A technician pulls a power module out of a running server by this piece, with up to 150 N straight outward. It stands on a flat seat 8 mm wide in 1 mm sheet, where two 2.9 × 9.5 mm tapping screws come through from behind, 34 mm apart in height, and it may reach 40 mm from that seat. A cord strap 16 mm wide is wound round its outer part, warm exhaust air passes it, any plastic must be of flame class V-0, and 200,000 are made a year.

A closed D shares the pull between both screws and gives the strap a bar to sit on. Glass-filled nylon PA6-GF30, V-0 grade, is injection moulded.

The D is 41 mm high and reaches 35.5 mm, with an opening of about 27 × 28 mm for a finger. Its bar is 7 × 8 mm. A pull of 150 N at mid-span gives at most 150 × 34 / 4 = 1,275 N·mm, about 22 MPa in the cored section.

A channel in one side leaves walls near 2 mm, so the thick bar doesn't sink or warp. It stops 11.5 mm from the seat, where the legs stay solid round pilot holes 9.5 mm deep that taper from 2.4 to 2.2 mm. One degree of draft lets the D and its channel leave the tool sideways; the pilot holes need a slide. Corners are rounded 12 mm outside and 5 mm inside.

The part in CadQuery (millimetres):

```python
"""Handle. Its seat lies at x = HANDLE_X (204), not at 0, and it reaches towards +X.
y = 0 is the middle of its width, and z = 0 is midway between the screws."""

import cadquery as cq

LENGTH = 201
RIB_H = 3
HANDLE_X = LENGTH + RIB_H
HANDLE_Y, HANDLE_Z, HANDLE_H, HANDLE_OUT, HANDLE_W, HANDLE_BAR, HANDLE_WALL = 47.5, 28, 41, 35.5, 8, 7, 2
HANDLE_SCREWS = [(HANDLE_Y, HANDLE_Z + side * (HANDLE_H - HANDLE_BAR) / 2) for side in (-1, 1)]
SIDE = "XZ"  # the plane of the D; its normal points to -Y


def handle_form(inset=0):
    """The D of the handle in x and z, or the channel in its +Y side at an inset of one wall."""
    start = HANDLE_X + (11.5 if inset else -1)
    bend = HANDLE_X + HANDLE_OUT - 12
    outer_r, outer_z = 12 - inset, HANDLE_H / 2 - inset
    inner_r, inner_z = 12 - HANDLE_BAR + inset, HANDLE_H / 2 - HANDLE_BAR + inset
    return (
        cq.Workplane(SIDE)
        .workplane(offset=-HANDLE_W / 2)
        .moveTo(start, -outer_z)
        .lineTo(bend, -outer_z)
        .tangentArcPoint((bend + outer_r, -outer_z + outer_r), relative=False)
        .lineTo(bend + outer_r, outer_z - outer_r)
        .tangentArcPoint((bend, outer_z), relative=False)
        .lineTo(start, outer_z)
        .lineTo(start, inner_z)
        .lineTo(bend, inner_z)
        .tangentArcPoint((bend + inner_r, inner_z - inner_r), relative=False)
        .lineTo(bend + inner_r, -inner_z + inner_r)
        .tangentArcPoint((bend, -inner_z), relative=False)
        .lineTo(start, -inner_z)
        .close()
    )


def handle_envelope():
    outside = (
        cq.Workplane("YZ", origin=(HANDLE_X, 0, 0))
        .rect(2 * HANDLE_W, 2 * HANDLE_H)
        .extrude(2 * HANDLE_OUT)
    )
    return (
        handle_form()
        .extrude(HANDLE_W, taper=1)
        .faces("<Y")
        .edges("not <X")
        .fillet(1.5)
        .intersect(outside)
    )


handle = handle_envelope().cut(handle_form(HANDLE_WALL).extrude(HANDLE_W - HANDLE_WALL, taper=1))
handle = handle.faces("|Y").faces("<Y[-2]").edges().fillet(0.8)

screw_hole = cq.Solid.makeCone(1.2, 1.1, 9.5)
screw_holes = (
    cq.Workplane("YZ", origin=(HANDLE_X, 0, 0))
    .pushPoints([(0, z - HANDLE_Z) for _, z in HANDLE_SCREWS])
    .eachpoint(lambda loc: screw_hole.moved(loc), useLocalCoordinates=True)
)

result = handle.cut(screw_holes)
```
